A contactor's moving contact, a crowned copper bar 20 mm wide, presses on this part with up to 46 N, carries 250 A and breaks 2,500 A at 380 V. The part is clamped by one M8 bolt in a post's groove, 20.5 mm wide and 1 mm deep, whose top is 28 mm above the bolt, and it must slide 3 mm either way along the groove to set the overtravel. With bolt and groove floor as datum, the crown touches 48 mm above and 9 mm behind, then rolls to 46 mm above and 5 mm behind, on a face turned 60° back from the groove; behind stands an arc horn, an arch of 40.5 mm radius centred 12 mm above and 49.5 mm behind. Both poles together need 3,000 a year, and worn ones are renewed from the front.

The crown needs a flat to roll on, and the arc needs a short way from it to the horn. A strip with one 60° bend gives both. I laser-cut it from 6 mm copper, bend it at an inside radius of one thickness and plate it with 8 µm of silver. At 20 mm wide it fits the groove and carries 250 / 120 = 2.1 A/mm².

The bend begins almost 5 mm above the post's top, so it stays clear when the contact is set 3 mm lower. Beyond it the slope has about 25 mm of flat, and the line of contact moves nearly 5 mm along it between touch and rest. The slope ends about 5 mm from the horn, a gap the arc can cross.

A slot of 14 × 8.5 mm gives the bolt its 3 mm either way. The contact force bends the strip only slightly at the post's top: at most 46 N × 20 mm / 120 mm³ = 8 MPa.

The part in build123d (millimetres):

```python
"""Fixed contact. x runs back from the groove's floor and z runs up, with the bolt at z = 122."""

from math import cos, radians, sin, tan
from build123d import *

SIDES = (-1, 1)
CONTACT_W = 20
FIXED_BOLT = 122
FIXED_T, FIXED_Z, FIXED_SLOPE, FIXED_TOE = 6, (109, 160), 30, 30
FIXED_SET = 3
CUT = Mode.SUBTRACT


def toward(p, angle, length):
    return p[0] + length * cos(radians(angle)), p[1] + length * sin(radians(angle))


def rounded(points, closed):
    """Lines through (x, y) or (x, y, corner radius)."""
    p, edges, last = [Vector(*q[:2]) for q in points], [], None
    for i, q in enumerate(points):
        start = end = p[i]
        if len(q) > 2:
            a, b = (p[i - 1] - p[i]).normalized(), (p[(i + 1) % len(p)] - p[i]).normalized()
            half = radians(a.get_angle(b)) / 2
            start, end = p[i] + a * q[2] / tan(half), p[i] + b * q[2] / tan(half)
        if last is None:
            first = start
        elif (start - last).length > 1e-6:
            edges.append(Edge.make_line(last, start))
        if len(q) > 2:
            edges.append(Edge.make_three_point_arc(start, p[i] + (a + b).normalized() * (q[2] / sin(half) - q[2]), end))
        last = end
    return Wire(edges + [Edge.make_line(last, first)] * closed)


def outline(*points, mode=Mode.ADD):
    """Sketches a polygon, anticlockwise, with its corner radii."""
    add(Face(rounded(points, True)), mode=mode)


def bent(t, r, *points):
    """Sketches the section of a strip along its middle line; r is the inside radius unless a corner names its own."""
    p, rims = [Vector(*q[:2]) for q in points], ([], [])
    ways = [(b - a).normalized() for a, b in zip(p, p[1:])]
    for q, at, a, b in zip(points, p, ways[:1] + ways, ways + ways[-1:]):
        turn, inside = a.cross(b).Z, q[2] if len(q) > 2 else r
        for s, rim in zip(SIDES, rims):
            corner = at + Vector(0, 0, s * t / 2).cross(a + b) / (1 + a.dot(b))
            rim.append((corner.X, corner.Y) + ((inside + t * (s * turn < 0),) if abs(turn) > 1e-6 else ()))
    outline(*rims[0], *rims[1][::-1])


knee = (-FIXED_T / 2, FIXED_Z[1])  # the moving contact rolls on the slope beyond this bend
with BuildPart() as p:
    with BuildSketch(Plane.XZ):
        bent(FIXED_T, FIXED_T, (knee[0], FIXED_Z[0]), knee, toward(knee, FIXED_SLOPE, FIXED_TOE))
    extrude(amount=CONTACT_W / 2, both=True)
    with BuildSketch(Plane.YZ):
        with Locations((0, FIXED_BOLT)):
            SlotOverall(8 + 2 * FIXED_SET, 8.5, rotation=90)
    extrude(amount=-FIXED_T, mode=CUT)

result = p.part
```
